This upright side wall of a robot's turret carries the drive that works the elbow. Datum is the shoulder axis. The wall's inner face is 62 mm from the mid-plane, and the drive seats 76 mm from it: case 190 mm across with eight M8 on 206 mm, and a 310 mm housing with four M10 on 284 mm. The wall is welded to a round deck, 580 mm across, 597 mm below the axis and centred 200 mm behind it. Cross plates join its inside; a side shell joins its outside, closing 178 mm below the axis, and a stop block its sloping rear edge. A cable hood screws to the front edge 505 and 557 mm below the axis. Peak torque is 1500 Nm. Motor cables must pass through, and the whole robot, some 330 kg, is lifted by the turret's two walls. 25 a year.

Flat S235 plate, laser-cut, welds straight to the deck. At 15 mm it leaves 14 mm of thread for the drive's screws once 1 mm is faced off the seat. Welding moves the plate, so seat and bore are finished in the welded turret; the laser leaves the hole at 184 mm for that.

The top is a 160 mm radius, which just surrounds the 310 mm housing. The foot runs back to 478 mm, where the deck's edge lies at about 480.

A window below the drive lets the cables through and takes out some 16 kg. Its frame is 40 mm wide, 35 at the foot. The 1500 Nm becomes about 3.8 kN in legs 0.4 m apart, over 40 × 15 mm: 6 MPa of direct pull.

The front edge has two M6 threads for the hood. An M12 thread behind the drive takes a swivel lifting ring for half of the robot's weight, some 1.6 kN, and a 4 mm hole in the top edge marks the shoulder's zero.

CAD program (build123d, mm):

```python
"""Far cheek: the wall on the elbow drive's side. Origin on the shoulder axis, at the wall's inner face, 62 from the mid-plane; x forward, y up, z outward.

The constants are for the other hand, with x to the rear; the program flips them.
"""

import math
from collections import namedtuple
from build123d import *

Hole = namedtuple("Hole", "kind places d depth pitch", defaults=(None,))  # kind: drill, blind drill, tap, tap through, pocket, bore (a fit, with a lead-in), ream, blind ream
Panel = namedtuple("Panel", "rim cutouts flanges", defaults=((), ()))  # a flat of sheet; cutouts are (x, y, d) or outlines
Flange = namedtuple("Flange", "start end angle radius panel")  # bent on to the left of start -> end; a positive angle folds up
PITCH = {3: 0.5, 4: 0.7, 5: 0.8, 6: 1, 8: 1.25, 10: 1.5, 12: 1.75, 16: 2, 20: 2.5}
CLEAR = {3: 3.4, 4: 4.5, 5: 5.5, 6: 6.6, 8: 9, 10: 11, 12: 13.5, 16: 17.5, 20: 22}
WAYS = {"+X": (1, 0, 0), "-X": (-1, 0, 0), "+Y": (0, 1, 0), "-Y": (0, -1, 0), "+Z": (0, 0, 1), "-Z": (0, 0, -1)}
LEAD = 0.5  # lead-in chamfer of bores, spigots and shaft ends
SLIP = 0.04  # for a sliding fit; the bore for the drive's case is larger than the case by twice this
CENTRE = [(0, 0)]


def sin(degrees):
    return math.sin(math.radians(degrees))


def cos(degrees):
    return math.cos(math.radians(degrees))


def tan(degrees):
    return math.tan(math.radians(degrees))


def polar(r, angle, about=(0, 0)):
    return about[0] + r * cos(angle), about[1] + r * sin(angle)


def circle_of(count, d, first=0, about=(0, 0)):
    return [polar(d / 2, first + 360 * k / count, about) for k in range(count)]


def on(way, level, points=CENTRE):
    """Planes that face that way, at that level of the axis; the points are on the other two axes, in the order x, y, z."""
    k = "XYZ".index(way[1])
    return [Plane((*p[:k], level, *p[k:]), x_dir=(0, 1, 0) if k == 0 else (1, 0, 0), z_dir=WAYS[way]) for p in points]


def meet(first, second):
    """Where two lines cross; a line is the angle of its outward normal and its distance from the origin."""
    (a, p), (b, q) = first, second
    return (p * sin(b) - q * sin(a)) / sin(b - a), (q * cos(a) - p * cos(b)) / sin(b - a)


def tooling(way, level, points, depth):
    return Hole("drill", on(way, level, points), CLEAR[6], depth)  # for the screws that hold a large piece on the machine's table


def sunk_tooling(way, face, stock, points, thickness):
    """Tooling holes in a face that is cut right over the screws' heads; the stock lies on that face."""
    level = face + stock * (1 if way[0] == "+" else -1)
    return [Hole("blind drill", on(way, level, points), 13, stock + 4.5), tooling(way, level, points, stock + thickness)]


def zero_mark(*places, depth=5):
    """Each axis has two such holes, which lie in one plane at its zero: pins in them master it after a motor or a belt is changed."""
    return Hole("blind ream", places, 4, depth)


def inset(line, by):
    return line[0], line[1] - by


def flipped(panel):
    """The other hand of a sheet piece."""
    def over(points, width=0):
        return [(width - p[0], *p[1:]) for p in points]

    def turn(flat, width):
        cutouts = [over([c], width)[0] if isinstance(c, tuple) else over(c, width) for c in flat.cutouts]
        flanges = [Flange(*over([f.end, f.start], width), f.angle, f.radius, turn(f.panel, math.dist(f.start, f.end))) for f in flat.flanges]
        return Panel(over(flat.rim, width), cutouts, flanges)
    return turn(panel, 0)


SHOULDER_Z = 1262
CASE_D = 190
CASE_SCREWS = circle_of(8, 206, 22.5)
ADAPTER_D = 310
ADAPTER_SCREWS = circle_of(4, 284)


def drive_seat(way, face, thickness):
    """What a plate needs to take a main drive on the face that looks that way."""
    level = face - (1 if way[0] == "+" else -1)
    return [Hole("pocket", on(way, face), ADAPTER_D + 4, 1), Hole("bore", on(way, level), CASE_D + 2 * SLIP, thickness - 1),
            Hole("tap through", on(way, level, CASE_SCREWS), 8, thickness - 1),
            Hole("tap through", on(way, level, ADAPTER_SCREWS), 10, thickness - 1)]


SLEW_TOP = 545
TURRET_FLANGE_T = 10
NECK_Z = SLEW_TOP + TURRET_FLANGE_T
NECK_H = 102
DECK_T = 8
DECK_Z = NECK_Z + NECK_H + DECK_T
CHEEK_T = 15
CHEEK_R = 160
FRONT_LINE, SLOPE_LINE, BACK_LINE, DECK_LINE = (197, CHEEK_R), (35, CHEEK_R), (0, 478), (270, SHOULDER_Z - DECK_Z)
LID_LINE = (90, -178)
CHEEK_FRAME = 40
WINDOW_LINES = [inset(FRONT_LINE, CHEEK_FRAME), inset(DECK_LINE, 35), inset(BACK_LINE, CHEEK_FRAME), inset(SLOPE_LINE, CHEEK_FRAME),
                inset(LID_LINE, 35)]
CHEEK_WINDOW = [(*meet(a, b), r) for a, b, r in zip(WINDOW_LINES, WINDOW_LINES[1:] + WINDOW_LINES[:1], (30, 30, 60, 40, 30))]
CHEEK_RIM = [meet(FRONT_LINE, DECK_LINE), meet(DECK_LINE, BACK_LINE), meet(BACK_LINE, SLOPE_LINE), (*meet(SLOPE_LINE, (116, CHEEK_R)), CHEEK_R),
             (*meet((116, CHEEK_R), FRONT_LINE), CHEEK_R)]
CHEEK = Panel(CHEEK_RIM, [(0, 0, CASE_D - 6), CHEEK_WINDOW])
CHEEK_HOLES = drive_seat("+Z", CHEEK_T, CHEEK_T)
LIFTING_AT = (175, -45)  # M12, for a swivel ring on each cheek; the robot is lifted with its arm leaned back
HOOD_SCREW_Z, CHEEK_BLANK_Z = (757, 705), -111
CHEEK_TOOLING = sunk_tooling("+Z", CHEEK_T - 1, 1, circle_of(4, 256, 45), CHEEK_T - 1)  # under the motor adapter
HOOD_SCREWS = [meet(FRONT_LINE, (90, z - SHOULDER_Z)) for z in HOOD_SCREW_Z]


def outline(points):
    """A face from corners (x, y) or (x, y, radius); a tuple (x, y, d) is a circle."""
    if isinstance(points, tuple):
        return Face(Wire(Edge.make_circle(points[2] / 2, Plane(points[:2]))))
    spots, turns = [Vector(p[0], p[1]) for p in points], []
    for k, (p, spot) in enumerate(zip(points, spots)):
        back, ahead = (spots[k - 1] - spot).normalized(), (spots[(k + 1) % len(spots)] - spot).normalized()
        r, half = (p[2] if len(p) > 2 else 0), back.get_angle(ahead) / 2
        turns.append((spot + back * (r / tan(half)), spot + (back + ahead).normalized() * (r / sin(half) - r),
                      spot + ahead * (r / tan(half))) if r else (spot,))
    edges = []
    for turn, following in zip(turns, turns[1:] + turns[:1]):
        if len(turn) == 3:
            edges.append(Edge.make_three_point_arc(*turn))
        if (following[0] - turn[-1]).length > 1e-6:
            edges.append(Edge.make_line(turn[-1], following[0]))
    face = Face(Wire(edges))
    return face if face.normal_at().Z > 0 else Face(Wire([e.reversed() for e in edges[::-1]]))


def revolved(profile):
    return Solid.revolve(Face(Wire.make_polygon([(r, 0, z) for r, z in profile])), 360, Axis.Z)


def spun(profile, places=(Plane.XY,), mode=Mode.ADD):
    """A closed profile of (radius, z), revolved about each plane's normal."""
    add([p * revolved(profile) for p in places], mode=mode)


def pitch_of(hole):
    return hole.pitch or PITCH[hole.d]


def tap_drill_depth(hole):
    return hole.depth + 2 * pitch_of(hole)


def cut(*holes):
    for hole in holes:
        kind, places, r, depth = hole.kind, hole.places, hole.d / 2, hole.depth
        if kind == "tap":
            core, floor = r - pitch_of(hole) / 2, tap_drill_depth(hole)
            wall = [(r, 0), (r, -depth), (core, -depth), (core, -floor), (0, -floor - core * tan(20))]
        elif kind.startswith("blind"):
            wall = [(r, 0), (r, -depth), (0, -depth - r * tan(20 if kind == "blind ream" else 31))]
        elif kind == "bore":
            wall = [(r + LEAD, 0), (r, -LEAD), (r, -depth), (0, -depth)]
        else:
            wall = [(r, 0), (r, -depth), (0, -depth)]
        spun([(0, 0), *wall], places, Mode.SUBTRACT)


def flange_frame(flange):
    start, end = Vector(flange.start), Vector(flange.end)
    return Plane(start, x_dir=end - start, z_dir=(0, 0, 1)).location


def panel_face(panel):
    return Face(outline(panel.rim).outer_wire(), [outline(c).outer_wire() for c in panel.cutouts])


def beyond(flange, t):
    """Where a flange's own panel lies, once it is bent."""
    level = t + flange.radius if flange.angle > 0 else -flange.radius
    return flange_frame(flange) * Pos(0, 0, level) * Rot(flange.angle, 0, 0) * Pos(0, 0, -level)


def folded(panel, t, place=Location()):
    """Sheet of thickness t: a panel, and on each of its bends the next."""
    add(place * Solid.extrude(panel_face(panel), (0, 0, t)))
    for flange in panel.flanges:
        frame, length = place * flange_frame(flange), math.dist(flange.start, flange.end)
        level = t + flange.radius if flange.angle > 0 else -flange.radius
        section = Face(Wire.make_polygon([(0, 0, 0), (length, 0, 0), (length, 0, t), (0, 0, t)]))
        add(frame * Solid.revolve(section, abs(flange.angle), Axis((0, 0, level), (math.copysign(1, flange.angle), 0, 0))))
        folded(flange.panel, t, place * beyond(flange, t))


def front_edge(hand, points):
    return [Plane((hand * x, y, CHEEK_T / 2), x_dir=(0, 0, 1), z_dir=(hand * cos(FRONT_LINE[0]), sin(FRONT_LINE[0]), 0)) for x, y in points]


def cheek_fixings(hand):
    """For the hood, for a blanking screw and for a lifting ring; the far cheek has the shoulder's zero mark."""
    return [Hole("tap", front_edge(hand, HOOD_SCREWS), 6, 12), Hole("tap", front_edge(hand, [meet(FRONT_LINE, (90, CHEEK_BLANK_Z))]), 8, 10),
            Hole("tap through", on("+Z", CHEEK_T, [(hand * LIFTING_AT[0], LIFTING_AT[1])]), 12, CHEEK_T),
            *([zero_mark(*on("+Y", CHEEK_R + 1, [(0, CHEEK_T / 2)]), depth=9)] if hand < 0 else [])]


panel = flipped(CHEEK)
t = CHEEK_T
holes = [*CHEEK_HOLES, *CHEEK_TOOLING, *cheek_fixings(-1)]

with BuildPart() as piece:
    folded(panel, t)
    cut(*holes)

result = piece.part
```
